The base carries everything in a slide-in power supply of up to 2 kg. Sizes in mm: x from the centreline, y back from the faceplate's front, z from the underside.

- Faceplate back at y 1.5; M3 screws at (x, z) (-41, 9), (28.5, 13.5), (38.5, 13.5). The first is pulled out with 27 N.
- End panel's inner face at y 198; M3 at (±40, 27), (±40, 70).
- Cover inside x ±49, under z 79.5. M3 screws enter the right side at y 76, 120, 164, z 36 and 74. On the left they pass through to heat sinks at y 52, 112, 160, z 37.3 and 72.1.
- Circuit board underside at z 6, 80 N lengthwise; M3 supports at (x, y) (-41, 14), (5, 14), (40.5, 60), (13, 104), (-41, 177.5), (40.5, 177.5). Its contacts end at y 196 and need a guard below.
- Rails locate at y 25 and 165, z 7, both sides.
- M4 earth stud at (x, y) (40, 14).
- Lamps 4.6 across, centred on x -46.5, z 35.5, 45.5 and 55.5, reach y 8.2.
- Leads tied to the right wall at y 28, 98, 142, z 66.
- 20,000 a year, indoors.

Nearly every neighbour fastens here, so floor, two walls and all tabs are one piece of 1.0 mm galvanised steel from a progressive die. The zinc protects it without plating afterwards.

The walls stand at x ±48.9, 0.1 inside the cover, and rise to z 78. The floor runs on to y 199, 3 past the contacts.

A 1 mm sheet holds only two turns of M3, so the threads sit in collars extruded 1.1 further. Under flat heads the mouth is countersunk, which leaves 1.5 mm, three turns. The left wall has plain 4.5 holes, because those screws thread into the sinks.

The left front tab is 11 wide. With 27 N at 7.4 mm from the wall it sees 200 / 1.83 = 109 MPa.

Half-shears 3 across and 0.5 high place the rails for welding. A corner cut from the left wall, to y 12 above z 26, makes room for the lamps. Three lances, 14 long, take the cable ties.

The part in CadQuery (millimetres):

```python
"""Base."""

import math

import cadquery as cq

PLATE_T = 1.5
RAIL_TOP = 14
LOW_Z = 13.5
FLOOR_SCREWS = [(28.5, LOW_Z), (38.5, LOW_Z)]
TAB_SCREW = (-41, 9)  # under the part label
SHEET_SINK = (5.9, 4.5)
T, BEND, CORNER = 1, 1, 1
FOLD = BEND + T
HALF = 50
BACK = 199
COVER_PLAY = 0.1
WALL = HALF - T - COVER_PLAY  # over the base
WALL_TOP, WALL_FRONT, WALL_BACK = 78, PLATE_T + FOLD, BACK - T - FOLD
RIGHT_SCREWS = [(y, z) for y in (76, 120, 164) for z in (36, 74)]
COLLAR_D, COLLAR_H, COLLAR_MOUTH = 4, 1.1, 4.2  # extruded and tapped M3; under a flat head the mouth is countersunk clear of its cone
RELIEF = 2
FLOOR_LIP = (22, 19)
LEFT_TAB = (11, 13)
BACK_TABS = [(27, 18), (70, 12)]
BACK_TAB_L = 15
BACK_X = 40
GUIDE_AT, BACK_SCREWS = ([(-BACK_X, z), (BACK_X, z)] for z, _ in BACK_TABS)  # two pins for the backplane and two screws hold the end panel
LAMP_ROOM = (12, 26)  # y, z: a corner cut from the left wall
RAIL_PEGS, RAIL_PEG = [(y, RAIL_TOP / 2) for y in (25, 165)], (3, 0.5, 3.1)  # half-shears that place a rail for welding: diameter, height, its hole
STUD_AT = (40, 14)
STUD_D = 4
TIES_Y, TIE_Z, BRIDGE = (28, 98, 142), 66, (14, 3, 2.5)  # lances in the right wall: length, width, height
M3 = 3
BOARD_T = 1.6
BOARD_Z = 6
BOARD_TOP = BOARD_Z + BOARD_T
BOARD_SCREWS = [(-41, 14), (5, 14), (40.5, 60), (13, 104), (-41, 177.5), (40.5, 177.5)]
STANDOFF_D = 4.2
FINS = [15] * 2 + [20] * 2 + [40] * 4
FIN_T = 1.6
FIN_PITCH = 5.8
FIN_Z = 26
RIB_Z = [FIN_Z + FIN_T / 2 + (gap + 0.5) * FIN_PITCH for gap in (0, len(FINS) - 2)]
SINKS = {"Primary sink": (42, 122, (66, 107.5), (52, 112), ("D1", "Q1", "D2", "Q2", "Q3")),  # from y, to y, foot screws, wall screws, devices
         "Secondary sink": (128, 173, (141, 167), (160,), ("D8", "D9"))}
PLATE_SCREWS = [TAB_SCREW, *FLOOR_SCREWS]
FLOOR_LIP_X = (FLOOR_SCREWS[0][0] + FLOOR_SCREWS[1][0]) / 2
LEFT_SCREWS = [(y, BOARD_TOP + z) for sink in SINKS.values() for y in sink[3] for z in RIB_Z]
BASE_COLLARS = [((WALL, y, z), (-1, 0, 0)) for y, z in RIGHT_SCREWS] + [((x, PLATE_T, z), (0, 1, 0)) for x, z in PLATE_SCREWS]


def flange(at, outward, up, width, height, corner=CORNER):
    """The bend and leg that carry a sheet on from its edge; at lies on the face that becomes the bend's outside."""
    outward, up = cq.Vector(*outward), cq.Vector(*up)
    s = math.sqrt(0.5)
    leg = (
        cq.Workplane(cq.Plane(origin=at, xDir=outward, normal=outward.cross(up)))
        .workplane(offset=-width / 2)
        .moveTo(0, 0)
        .threePointArc((FOLD * s, FOLD - FOLD * s), (FOLD, FOLD))
        .lineTo(FOLD, height)
        .lineTo(BEND, height)
        .lineTo(BEND, FOLD)
        .threePointArc((BEND * s, FOLD - BEND * s), (0, T))
        .close()
        .extrude(width)
    )
    if corner:
        leg = leg.edges(cq.selectors.ParallelDirSelector(outward)).fillet(corner)
    return leg


def add_collars(body, places, sunk=True):
    """Tapped collars; each place lies on the face where the screw enters, and looks into the sheet."""
    for at, normal in places:
        plane = cq.Plane(origin=at, normal=normal)
        body = body.union(cq.Workplane(plane).circle(COLLAR_D / 2).extrude(T + COLLAR_H))
        body = body.cut(cq.Workplane(plane).circle(M3 / 2).extrude(T + COLLAR_H))
        if sunk:
            mouth = cq.Solid.makeCone(COLLAR_MOUTH / 2, 0, COLLAR_MOUTH / 2, cq.Vector(*at), cq.Vector(*normal))
            body = body.cut(cq.Workplane(obj=mouth))
    return body


def floor_outline():
    """It runs on under the output fingers, to guard them."""
    front, edge, lip = WALL_FRONT, WALL - FOLD, FLOOR_LIP_X - FLOOR_LIP[0] / 2
    return [(-edge, front), (RELIEF - edge, front), (RELIEF - edge, PLATE_T), (lip - RELIEF, PLATE_T), (lip - RELIEF, front + T),
            (lip, front + T), (lip, front), (edge, front), (edge, WALL_BACK), (edge - RELIEF, WALL_BACK), (edge - RELIEF, BACK),
            (RELIEF - edge, BACK), (RELIEF - edge, WALL_BACK), (-edge, WALL_BACK)]


front, back, edge = WALL_FRONT, WALL_BACK, WALL - FOLD
base = (
    cq.Workplane("XY")
    .polyline(floor_outline())
    .close()
    .pushPoints(BOARD_SCREWS)
    .circle(STANDOFF_D / 2)
    .pushPoints([STUD_AT])
    .circle(STUD_D / 2)
    .extrude(T)
)
for side in (-1, 1):
    base = base.union(flange((side * edge, (front + back) / 2, 0), (side, 0, 0), (0, 0, 1), back - front, WALL_TOP, 0))
    for z, width in BACK_TABS:
        base = base.union(flange((side * WALL, back, z), (0, 1, 0), (-side, 0, 0), width, BACK_TAB_L))
    pegs, dents = (
        cq.Workplane("YZ", origin=(side * face, 0, 0)).pushPoints(RAIL_PEGS).circle(RAIL_PEG[0] / 2).extrude(side * RAIL_PEG[1])
        for face in (WALL, WALL - T)
    )
    base = base.union(pegs).cut(dents)
base = base.cut(cq.Workplane("XY", origin=(-WALL, 0, LAMP_ROOM[1])).box(T, LAMP_ROOM[0], WALL_TOP, centered=False))
base = base.union(flange((FLOOR_LIP_X, front, 0), (0, -1, 0), (0, 0, 1), *FLOOR_LIP))
base = base.union(flange((-WALL, front, TAB_SCREW[1]), (0, -1, 0), (1, 0, 0), *LEFT_TAB))
base = add_collars(base, BASE_COLLARS)
base = add_collars(base, [((x, BACK - T, z), (0, -1, 0)) for x, z in BACK_SCREWS + GUIDE_AT], sunk=False)
base = base.cut(cq.Workplane("YZ", origin=(-WALL, 0, 0)).pushPoints(LEFT_SCREWS).circle(SHEET_SINK[1] / 2).extrude(T))

length, width, rise = BRIDGE
arch = [(0, -length / 2), (-rise, rise - length / 2), (-rise, length / 2 - rise), (0, length / 2)]
for y in TIES_Y:
    base = base.cut(cq.Workplane("XY", origin=(WALL - T / 2, y, TIE_Z)).box(T, length, width))
    base = base.union(
        cq.Workplane("XY", origin=(WALL - T, y, TIE_Z - width / 2))
        .polyline([(px + T, py) for px, py in arch] + arch[::-1])
        .close()
        .extrude(width)
    )

result = base
```
